This is the front half of a toy panda's head, which talks and is posed by hand. Make 100,000 a year.

Datum: eye level, in the seam with the rear shell; x sideways, z up, y to the rear.
- Seam outline: about 51 mm wide without the ears, z −15.3 to 28.6. The rear shell's lip stands 0.8 mm out, 0.75 to 1.35 mm inside the surface.
- Four 2 × 8 mm screws come from behind at (±15.5, 16) and (±13, −9.4).
- Neck: a 9 mm ball at z −9.5, its rubber ring 0.25 mm proud. Its 4.6 mm shank comes from below, and the head tilts 10 degrees each way. The head may be pulled with 67 N.
- Side pods: 10 mm necks at x ±24.6, z −0.4, pointing 6 degrees down from outward, with flats 8.8 mm apart above and below.
- Eye patches: x 5.5 to 19.3, z −5.6 to 10.2.
- Nose: 2.4 mm peg at z −5.1, seat at y −22.2.
- Ear rims: three 1.2 mm pegs each, 6.8 mm from (±22, 20), at −50, 40 and 130 degrees up from outward.
- Microphone: 6 × 2.7 mm, front at y −15.6, z −9.2; it must hear speech.

A white, drop-prone shell with this much detail suits injection-moulded ABS, drawn square to the seam. The wall is 1.4 mm, and the decorative lines are at most 0.3 mm deep, so 1.1 mm remains under them.

The neck load goes into two ribs 2.4 mm thick, whose ends form half the ball's socket and squeeze its ring by 0.22 mm. They stand 6.6 mm apart at the seam and, with draft, 6.1 mm at the microphone's front, which still lets the 6 mm microphone sit between them. A pad behind the mouth locates the capsule, and a slot 1 mm high lets the voice in.

At the seam a step leaves a 0.6 mm outer skin, with 0.15 mm of clearance to the rear shell's lip. The screw bosses are about 4.2 mm across round 1.6 mm pilots. The ears are moulded on, with a dished face and 1.5 mm holes for the rim pegs. The eye openings have sloping sides, so they release from the mould where the face curves away.

CAD program (build123d, mm):

```python
"""Face shell."""

import math
from functools import cache
from build123d import *

DRAFT = 1
PLAY = 0.15  # a side, between moulded or cast pieces
GLUE = 0.05  # under a cemented face
RUNNING = 0.03  # a side, round the neck's ball
LEAD_IN = 0.35  # where the seam closes over the neck's rubber ring
BIG_SCREW = (2, 8)  # diameter, length
PILOT = 0.4
CORD = 1.5  # thickness of the neck's rubber ring
HEAD = (  # z, half width, depth in front, depth behind, fullness, snout
    (-15.3, 4, 3.5, 3.5, 2, 0), (-15.1, 11, 9.5, 9.5, 2.2, 0), (-14.2, 17, 15.2, 15, 2.4, 0.3), (-11.6, 21.6, 19.4, 18.8, 2.4, 1.1),
    (-7, 24.4, 21.5, 20.8, 2.45, 1.7), (0, 25.8, 22, 21.5, 2.5, 0.8), (6, 25.8, 21.7, 21.3, 2.5, 0.1), (12, 24.3, 20.2, 20, 2.5, 0),
    (18, 21.2, 17.2, 17.4, 2.45, 0), (23, 16.6, 13.2, 13.6, 2.35, 0), (27, 9.8, 7.6, 8, 2.15, 0), (28.6, 2.5, 2, 2, 2, 0))
SNOUT_WIDTH = 7.5
HEAD_WALL = 1.4
LIP_HEIGHT = 0.8
LIP_OUTER = 0.75
CROWN_LINE = ((11.3, -1, 26.4), (11.6, -6, 25.2), (10.9, -12, 21.4), (8.6, -15.7, 18.1), (4.8, -17.8, 16.1))
CROWN_TIP = (0, -18.3, 15.5)
FACE_LINES = (((8.3, -15.9, 17.8), (10.2, -17.8, 14.4), (11.2, -19.3, 10.4)), ((13.5, -19.5, -5.8), (13.4, -17.6, -10.2), (13, -13.6, -13.4)),
              ((19.7, -16.1, 0.5), (23.2, -12, 0.4), (24.3, -9.6, 0.3)))
EYE = ([(9.7, 10.2), (13.6, 9.4), (17.2, 6.5), (19.3, 2.6), (19.3, -1.8), (17, -4.8), (13.6, -5.6), (10, -4.7), (7.1, -2), (5.6, 2), (5.5, 5.7), (6.8, 9)],)
NOSE = ([(0, 2.6), (1.4, 2.55), (2.9, 2.2), (4, 0.9), (3, -1.1), (1.2, -2.7), (0, -3), (-1.2, -2.7), (-3, -1.1), (-4, 0.9), (-2.9, 2.2), (-1.4, 2.55)],)
NOSE_Z = -5.1
NOSE_SEAT = 22.2
NOSE_PEG = 1.2
MOUTH_Z, MOUTH_SMILE, MOUTH, MOUTH_SLOT = -12, 0.6, (3.3, 2), (2.4, 1)  # half length, height
EAR_AT, EAR_ANGLE, EAR_RADIUS, EAR_HALF = (22, 20), 40, 8.4, 3.3
RIM_RADIUS = 6.8
RIM_WIDTH = 2.3
RIM_PEG, RIM_PEGS = 0.6, ((RIM_RADIUS, 0), (0, RIM_RADIUS), (0, -RIM_RADIUS))
POD_AT = (24.6, -0.4)
POD_TILT = 6
POD_NECK, POD_FLAT = 5, 4.4
HEAD_SCREWS = ((15.5, 16), (13, -9.4))
FACE_BOSS = 2.1
NECK_Z = -9.5
NECK_BALL = 4.5
NECK_PAD_Z = -12.3
MIC_Y = -15.6
MIC_Z = -9.2
MIC_RADIUS = 3


def sides(rows, column):
    return tuple((z, -w, w, (a, b)[column], n, n, snout * (1 - column)) for z, w, a, b, n, snout in rows)


FACE_FORM, SKULL_FORM = sides(HEAD, 0), sides(HEAD, 1)


def slope(degrees):
    return math.tan(math.radians(degrees))


@cache
def guide(form):
    """The row at any fraction of the way along smooth curves through the rows of a form."""
    steps = [math.hypot(b[0] - a[0], max(abs(v - u) for u, v in zip(a[1:3], b[1:3]))) for a, b in zip(form, form[1:])]
    stations = [sum(steps[:k]) / sum(steps) for k in range(len(form))]
    curves = [Edge.make_spline([Vector(r[0], r[i], r[i + 1]) for r in form], parameters=stations) for i in (1, 3, 5)]
    curves = [c.geom_adaptor() for c in curves]
    return lambda t: (curves[0].Value(t).X(), *(v for c in curves for v in c.Value(t).Coord()[1:]))


def form_point(form, t, angle):
    z, x0, x1, depth, full0, full1, snout = guide(form)(t)
    c, s = math.cos(angle), math.sin(angle)
    full = full1 if c > 0 else full0
    r = (abs(c) ** full + abs(s) ** full) ** (-1 / full)
    x = (x0 + x1) / 2 + (x1 - x0) / 2 * r * c
    return Vector(x, -(depth + snout * math.exp(-(x / SNOUT_WIDTH) ** 2)) * r * s, z)


def rings(form, inset, angles, count=16):
    """The sections of a form as rings of points, set in by inset; the first and the last are flat."""
    for k in range(count):
        t, ring = k / (count - 1), []
        for a in angles:
            along = form_point(form, min(t + 0.01, 1), a) - form_point(form, max(t - 0.01, 0), a)
            around = form_point(form, t, a + 0.05) - form_point(form, t, a - 0.05)
            ring.append(form_point(form, t, a) - along.cross(around).normalized() * inset)
        yield [Vector(p.X, p.Y, sum(q.Z for q in ring) / len(ring)) for p in ring] if k in (0, count - 1) else ring


@cache
def skin(form, inset=0):
    """The half body on the -Y side of its seam, leaning in from the seam for draft."""
    steps = 18 if form == FACE_FORM else 12
    middle = (form[0][0] + form[-1][0]) / 2
    lean = slope(1.5 * DRAFT) / (middle - form[0][0])
    wires = []
    for ring in rings(form, inset, [math.pi * k / steps for k in range(-1, steps + 2)]):
        ring = [Vector(p.X * (1 + lean * p.Y), p.Y, p.Z + (p.Z - middle) * lean * p.Y) for p in ring]
        wires.append(Wire([Edge.make_spline(ring, parameters=list(range(len(ring)))), Edge.make_line(ring[-1], ring[0])]))
    return Solid.make_loft(wires).cut(box(-60, 60, 0, 30, -60, 60)).solid()


def curved_face(form):
    return max((f for f in skin(form).faces() if f.geom_type != GeomType.PLANE), key=lambda f: f.area)


def on_skin(form, x, z, inset=0):
    """The point of a skin in front of (x, z), and its normal."""
    return skin(form, inset).find_intersection_points(Axis((x, -40, z), (0, 1, 0)))[0]


def panel_line(form, points, width=1.2, depth=0.3):
    """The cutter of a round-bottomed line that follows a skin."""
    face, radius = curved_face(form), (width**2 / 4 + depth**2) / (2 * depth)
    rough = Edge.make_spline([Vector(p) for p in points])
    spots = [face.closest_points(rough @ (k / (2 * len(points))))[0] for k in range(2 * len(points) + 1)]
    path = Edge.make_spline([p + face.normal_at(p) * (radius - depth) for p in spots])
    return Solid.sweep(Face(Wire.make_circle(radius, Plane(path @ 0, z_dir=path % 0))), Wire([path]))


def bevelled(form, outline, under, over):
    """A prism along Y whose side slopes where it passes a skin. under, over: (inset, growth of the outline) at the two ends of the slope."""
    loops = []
    for inset, growth in (under, over):
        edge = profile(grown(outline, growth), Plane.XZ).edge()
        loops.append([on_skin(form, p.X, p.Z, inset)[0] for p in (edge @ (k / 24) for k in range(24))])
    loops = [[Vector(p.X, -2, p.Z) for p in loops[0]], *loops, [Vector(p.X, -30, p.Z) for p in loops[1]]]
    return Solid.make_loft([Wire([Edge.make_spline(loop, periodic=True, parameters=list(range(25)))]) for loop in loops], ruled=True)


def profile(outline, plane=Plane.XY):
    runs = [item if isinstance(item, list) else [item] for item in outline]
    with BuildSketch(plane) as sketch:
        with BuildLine():
            for run, following in zip(runs, runs[1:] + runs[:1]):
                if len(run) > 1:
                    Spline(*run, periodic=len(runs) == 1)
                if len(runs) > 1:
                    Line(run[-1], following[0])
        make_face()
    return sketch.sketch


def grown(outline, by):
    points = [Vector(p) for item in outline for p in (item if isinstance(item, list) else [item])]
    turn = math.copysign(1, sum(a.cross(b).Z for a, b in zip(points, points[1:] + points[:1])))
    moved = []
    for before, p, after in zip(points[-1:] + points, points, points[1:] + points[:1]):
        u, v = ((b - a).normalized().cross(Vector(0, 0, turn)) for a, b in ((before, p), (p, after)))
        q = p + (u + v) * (by / (1 + u.dot(v)))
        moved.append((q.X, q.Y))
    return tuple([moved.pop(0) for _ in item] if isinstance(item, list) else moved.pop(0) for item in outline)


def rectangle(x0, x1, z0, z1):
    return (x0, z0), (x1, z0), (x1, z1), (x0, z1)


def box(x0, x1, y0, y1, z0, z1):
    return Solid.make_box(x1 - x0, y1 - y0, z1 - z0, Plane((x0, y0, z0)))


def prism(outline, y0, y1, growth=0, draft=0):
    """An outline (x, z) drawn along Y; it widens from y0 to y1 by the draft."""
    first = profile(grown(outline, growth), Plane.XZ.offset(-y0))
    with BuildPart() as feature:
        if draft:
            loft([first, profile(grown(outline, growth + abs(y1 - y0) * slope(draft)), Plane.XZ.offset(-y1))], ruled=True)
        else:
            extrude(first, amount=abs(y1 - y0), dir=(0, y1 - y0, 0))
    return feature.solid()


def post(x, z, y0, y1, radius, draft=0):
    """A round boss or hole along Y; it widens from y0 to y1 by the draft."""
    plane, length = Plane((x, y0, z), x_dir=(1, 0, 0), z_dir=(0, y1 - y0, 0)), abs(y1 - y0)
    return Solid.make_cone(radius, radius + length * slope(draft), length, plane) if draft else Solid.make_cylinder(radius, length, plane)


def turned(outline, plane=Plane.XY):
    """An outline (radius, height) turned about the plane's normal."""
    with BuildPart() as feature:
        revolve(profile(outline, Plane.XZ))
    return feature.solid().moved(plane.location)


def ball(x, y, z, radius):
    return Solid.make_sphere(radius, Plane((x, y, z), x_dir=(0, 1, 0), z_dir=(0, 0, 1)))


def sideways(at, rise):
    """A plane at (x, z) in the seam that looks outward along +X and rises by an angle; its x axis is +Y."""
    return Plane((at[0], 0, at[1]), x_dir=(0, 1, 0), z_dir=(math.cos(math.radians(rise)), 0, math.sin(math.radians(rise))))


def slot(a, b, width, y0, y1, sag=0):
    """A round-ended slot from a to b (x, z), drawn along Y; its middle hangs by sag."""
    start, end = Vector(a[0], y0, a[1]), Vector(b[0], y0, b[1])
    path = Edge.make_three_point_arc(start, (start + end) / 2 - Vector(0, 0, sag), end) if sag else Edge.make_line(start, end)
    side = [(path % t).cross(Vector(0, width / 2, 0)) for t in (0, 0.5, 1)]
    left, right = ([path @ t + s * way for t, s in zip((0, 0.5, 1), side)] for way in (1, -1))
    edges = [Edge.make_three_point_arc(*run) if sag else Edge.make_line(run[0], run[2]) for run in (left, right)]
    edges += [Edge.make_three_point_arc(left[k], path @ t + path % t * (t - 0.5) * width, right[k]) for k, t in ((0, 0), (2, 1))]
    return Solid.extrude(Face(Wire(edges)), (0, y1 - y0, 0))


def both(*shapes):
    """Features of the left side, and their twins on the right."""
    return [twin for shape in shapes for twin in (shape, shape.mirror(Plane.YZ))]


def pairs(*places):
    return [(side * x, z) for x, z in places for side in (1, -1)]


def pilot_hole(x, z, y, depth, screw, pilot=PILOT):
    """The hole that a screw forms its thread in, from y toward -Y, with a lead-in."""
    r = pilot * screw[0]
    return turned(((0, -0.5), (r + 0.3, -0.5), (r + 0.3, 0), (r, 0.3), (r - depth * slope(DRAFT / 2), depth), (0, depth)), Plane((x, y, z), z_dir=(0, -1, 0)))


def lead_in(outline):
    """The ramp at the seam that squeezes a rubber ring into its room, an outline (x, z)."""
    return prism(outline, 0, -1.4, LEAD_IN, -30)


def hollow(room, *kept):
    """The room inside a shell, less the bosses and ribs that stand in it."""
    for feature in kept:
        room = room.cut(feature)
    return room


EAR_PLANE = Plane((EAR_AT[0], 0, EAR_AT[1]), x_dir=sideways(EAR_AT, EAR_ANGLE).z_dir, z_dir=(0, -1, 0))
POD_PLANE = sideways(POD_AT, -POD_TILT)
CONE = slope(1.5 * DRAFT)


def horseshoe(radius, leg):
    """A half disc toward +X on two straight legs."""
    with BuildSketch(mode=Mode.PRIVATE) as sketch:
        with BuildLine():
            Polyline((0, radius), (-leg, radius), (-leg, -radius), (0, -radius))
            ThreePointArc((0, -radius), (radius, 0), (0, radius))
        make_face()
    return sketch.sketch


@cache
def ear(dished):
    with BuildPart() as half:
        extrude(horseshoe(EAR_RADIUS, 7), amount=EAR_HALF, taper=2 * DRAFT)
        fillet(half.faces().sort_by(Axis.Z)[-1].edges(), 0.3 if dished else 2)
        extrude(horseshoe(RIM_RADIUS - 1.7, 0.7), amount=1.1, taper=2 * DRAFT, mode=Mode.SUBTRACT)
        if dished:
            extrude(Pos(Z=EAR_HALF) * horseshoe(RIM_RADIUS - RIM_WIDTH / 2 - 0.1, 6), amount=-0.8, taper=40, mode=Mode.SUBTRACT)
            with Locations(*((x, y, EAR_HALF) for x, y in RIM_PEGS)):
                Hole(RIM_PEG + PLAY, 1.5)
    return half.solid().moved(EAR_PLANE.location)


def pod_flat(depth):
    """All that lies outside the pod's seat, or outside a face that much deeper."""
    return turned(((0, -depth), (22, -depth - 22 * CONE), (22, 6), (0, 6)), POD_PLANE)


def pod_hole():
    hole = turned(((0, -2.2), (POD_NECK + PLAY, -2.2), (POD_NECK + PLAY, 0.5), (0, 0.5)), POD_PLANE)
    return hole & box(-9, 9, -POD_FLAT - PLAY - GLUE, POD_FLAT + PLAY + GLUE, -9, 9).moved(POD_PLANE.location)


def neck_mouth():
    return turned(((0, -16), (6, -16), (5.4, -14.2), (2.9, -12.7), (0, -12.7)), Plane(Plane.XY.origin, x_dir=(0, 1, 0), z_dir=(0, 0, 1)))


def neck_seat(top):
    """A pad on the floor and two ribs, whose ends take the neck's ball and squeeze its O-ring."""
    gap, rib = MIC_RADIUS + 0.3, 2.4
    corners = ((-7.5, -17), (7.5, -17), (7.5, NECK_PAD_Z - 0.3), (gap + rib, NECK_PAD_Z - 0.3), (gap + rib, top), (gap, top), (gap, NECK_PAD_Z - 0.3))
    return prism(corners + tuple((-x, z) for x, z in corners[:1:-1]), 1, -25, draft=DRAFT * 0.8)


def seam_strip(outer, inner, y0, y1):
    """The band of the head's seam between two insets, clear of the pods and the neck."""
    ring = [skin(SKULL_FORM, inset).faces().filter_by(Plane.XZ)[0] for inset in (outer, inner)]
    band = Solid.extrude(ring[0].cut(ring[1]).face().moved(Pos(Y=y0)), (0, y1 - y0, 0))
    short = 2 * outer
    return band.cut(box(-40, 40, -3, 3, -8.5 - short, 11.5 + short), box(-7 - short, 7 + short, -3, 3, -20, 0))


def neck_socket():
    r = NECK_BALL + RUNNING
    return ball(0, 0, NECK_Z, r).fuse(lead_in(rectangle(-r, r, NECK_Z - CORD, NECK_Z + CORD)))


def head_half(form, dished, *bosses):
    with BuildPart() as shell:
        add(skin(form))
        add(both(pod_flat(0)), mode=Mode.SUBTRACT)
        add(both(ear(dished)))
        add(hollow(skin(form, HEAD_WALL), *both(pod_flat(HEAD_WALL)), *bosses), mode=Mode.SUBTRACT)
        add([*both(pod_hole()), neck_mouth()], mode=Mode.SUBTRACT)
        add(neck_socket(), mode=Mode.SUBTRACT)
    return shell.part


def eye_window():
    return bevelled(FACE_FORM, EYE, (0.65, PLAY), (-0.25, 1.25))


def mouth(size, y):
    return slot((-size[0], MOUTH_Z + MOUTH_SMILE / 2), (size[0], MOUTH_Z + MOUTH_SMILE / 2), size[1], -26, y, MOUTH_SMILE)


def nose_seat():
    return prism(NOSE, -NOSE_SEAT, -26, PLAY).moved(Pos(Z=NOSE_Z)).fuse(post(0, NOSE_Z, -19.5, -23, NOSE_PEG + PLAY, DRAFT))


bosses = [post(x, z, 1, -25, FACE_BOSS, DRAFT * 0.6) for x, z in pairs(*HEAD_SCREWS)]
nose_pad = post(0, NOSE_Z, -NOSE_SEAT + 1.6, -25, 4.6)
mic_stop = prism(rectangle(-3.6, 3.6, -13, MIC_Z + 3.2), MIC_Y - GLUE, -25).cut(post(0, MIC_Z - 0.8, -15, -26, 2.2, -DRAFT))
with BuildPart() as shell:
    add(head_half(FACE_FORM, True, *bosses, neck_seat(NECK_Z + 3), nose_pad, mic_stop))
    add(seam_strip(LIP_OUTER - PLAY, HEAD_WALL + 0.3, 0.5, -LIP_HEIGHT - PLAY), mode=Mode.SUBTRACT)
    add([pilot_hole(x, z, 0, -on_skin(FACE_FORM, x, z, HEAD_WALL)[0].Y - 1.2, BIG_SCREW) for x, z in pairs(*HEAD_SCREWS)], mode=Mode.SUBTRACT)
    add(both(eye_window()), mode=Mode.SUBTRACT)
    add(panel_line(FACE_FORM, (*CROWN_LINE, CROWN_TIP, *((-x, y, z) for x, y, z in CROWN_LINE[::-1]))), mode=Mode.SUBTRACT)
    add(both(*(panel_line(FACE_FORM, line, 1.3, 0.27) for line in FACE_LINES)), mode=Mode.SUBTRACT)
    add(nose_seat(), mode=Mode.SUBTRACT)
    add(mouth(MOUTH, -12).cut(skin(FACE_FORM, 0.5)), mode=Mode.SUBTRACT)
    add(mouth(MOUTH_SLOT, MIC_Y - 0.8), mode=Mode.SUBTRACT)

result = shell.part
```
